- Joins the two rear posts of a free-standing sheet router, keeps them parallel and carries the controller.
- Datum: the machine's centreline at 1150 mm height, seen from behind, right and up positive.
- Posts: centred at -999.5 and +999.5 mm, 89 mm wide, with their back faces in one plane. Each takes two fixings, 20 mm above and below the datum height, put in from behind.
- Controller case, on the back: two small screws at -15 and +35 mm.
- Motor-cable clips at -330 and +330 mm; clips for thinner leads at -135 mm, 5 mm below and 15 mm above the datum height.
- Case and cables weigh under 1 kg.
- Quantity: 1,000 a year.

One straight timber does both jobs. I take a 38 x 89 mm spruce stud and lay it flat against the posts. Its wide face gives room for two screws 40 mm apart at each post, which resist racking, and a flat seat for the controller.

Strength is no question: 10 N at mid-span makes 10 x 1999 / 4 = 5 N m, or about 0.1 MPa over the upright 89 mm. The length of 2088 mm ends flush with the posts' outer edges.

The four post holes are 5.5 mm, right through and countersunk on the back. The six holes for case and clips are 2.5 mm pilots, 20 mm deep, so they stay blind in the 38 mm timber. It is cross-cut, drilled and painted.

The model, in CadQuery:

```python
"""Upper tie."""

import cadquery as cq

SIDES = (-1, 1)
CLEAR = {3: 3.4, 4: 4.5, 5: 5.5, 6: 6.6}
WOOD_T, WOOD_W = 38, 89
SINK_D = 10
SCREW_PAIR = (-20, 20)
FOOT_X = 1101
LEG_X = FOOT_X - WOOD_T
POST_X = LEG_X - (WOOD_T + WOOD_W) / 2
TIE_L = 2 * POST_X + WOOD_W
CLIP_PILOT = 2.5
TIE_CLIP_X = 330
LEAD_CLIPS = [(-135, -5), (-135, 15)]
CASE_SCREWS = [(35, 18), (85, 18)]
CONTROLLER_X = 50

TIE_HOLES = [(s * POST_X, y) for s in SIDES for y in SCREW_PAIR]
PILOT_HOLES = [(x - CONTROLLER_X, 0) for x, _ in CASE_SCREWS] + [(s * TIE_CLIP_X, 0) for s in SIDES] + LEAD_CLIPS

result = (
    cq.Workplane("XY")
    .box(TIE_L, WOOD_W, WOOD_T)
    .faces(">Z")
    .workplane()
    .pushPoints(TIE_HOLES)
    .cskHole(CLEAR[5], SINK_D, 90)
    .pushPoints(PILOT_HOLES)
    .hole(CLIP_PILOT, 20)
)
```
